Behind the end plate of a robot's forearm, a 12 mm opening leads into a hollow cooling drum on the plate's other side. This part covers the opening against dust and takes the end of the M4 screw that clamps the drum. From the forearm's axis and the plate's rear face, the screw is at x = 45 and comes 4 mm through; the opening is at (45, −14). The forearm tube, 50 mm across, runs along the axis, and the plate is 62 mm wide with a round end about the screw. The part moves with the arm and people may touch it. 100 a year.

A hood with a round saddle on one side and a screw post inside would need a mould with a core, which 100 a year don't repay. Printed in PA12 powder it needs no tooling.

It is a box 50 mm wide and 30 mm deep, open toward the plate, with 2 mm walls. One side is hollowed to 51 mm diameter, so it sits round the tube with 0.5 mm to spare. Outer edges are rounded to 12 mm for the hand, which also keeps the corners within the plate's round end.

The screw needs metal thread. A 10 mm post on its axis holds an M4 insert, 8 mm long, set hot into a 5.6 mm hole, and the hole runs on to 12 mm so that the screw cannot bottom. A 5 mm hole would be 0.6 mm too tight for the usual M4 insert, which could then bulge or split the post. At 5.6 mm the post keeps 2.2 mm of wall. The post's open end stands on the plate, which takes the screw's pull there; its other end joins the closed end, and so holds the hood on.

The part in build123d (millimetres):

```python
"""Short pod. A hood behind the wrist plate, saddled on the tube; it is open toward the plate, at z = 0."""

from build123d import *

FORE_TUBE = 50
DRUM_AT = 45
POD_WIDTH, POD_FROM, POD_TO, POD_WALL, POD_LENGTHS = 50, 14, 66, 2, (30, 62)


def drill(points, d, start, end, plane=Plane.XY):
    """Round holes along the plane's normal, between two heights."""
    with Locations(*[plane.location * Pos(x, y, (start + end) / 2) for x, y in points]):
        Cylinder(d / 2, abs(end - start), mode=Mode.SUBTRACT)


length = POD_LENGTHS[0]

middle, depth = (POD_FROM + POD_TO) / 2, POD_TO - POD_FROM
with BuildPart() as part:
    with Locations((middle, 0, 0)):
        Box(depth, POD_WIDTH, length, align=(Align.CENTER, Align.CENTER, Align.MAX))
    fillet([e for e in part.edges() if e.center().Z < -1], 12)
    drill([(0, 0)], FORE_TUBE + 1, -length, 0)
    with BuildPart(mode=Mode.SUBTRACT) as room:
        with Locations((middle, 0, 0)):
            Box(depth - 2 * POD_WALL, POD_WIDTH - 2 * POD_WALL, length - POD_WALL, align=(Align.CENTER, Align.CENTER, Align.MAX))
        fillet([e for e in room.edges() if e.center().Z < -1], 12 - POD_WALL)
        drill([(0, 0)], FORE_TUBE + 1 + 2 * POD_WALL, -length, 0)
    with Locations((DRUM_AT, 0, 0)):
        Cylinder(5, length - 1, align=(Align.CENTER, Align.CENTER, Align.MAX))
    drill([(DRUM_AT, 0)], 5.6, -8, 0)  # for the M4 insert, which is set hot
    drill([(DRUM_AT, 0)], 4.5, -12, 0)

result = part.part
```
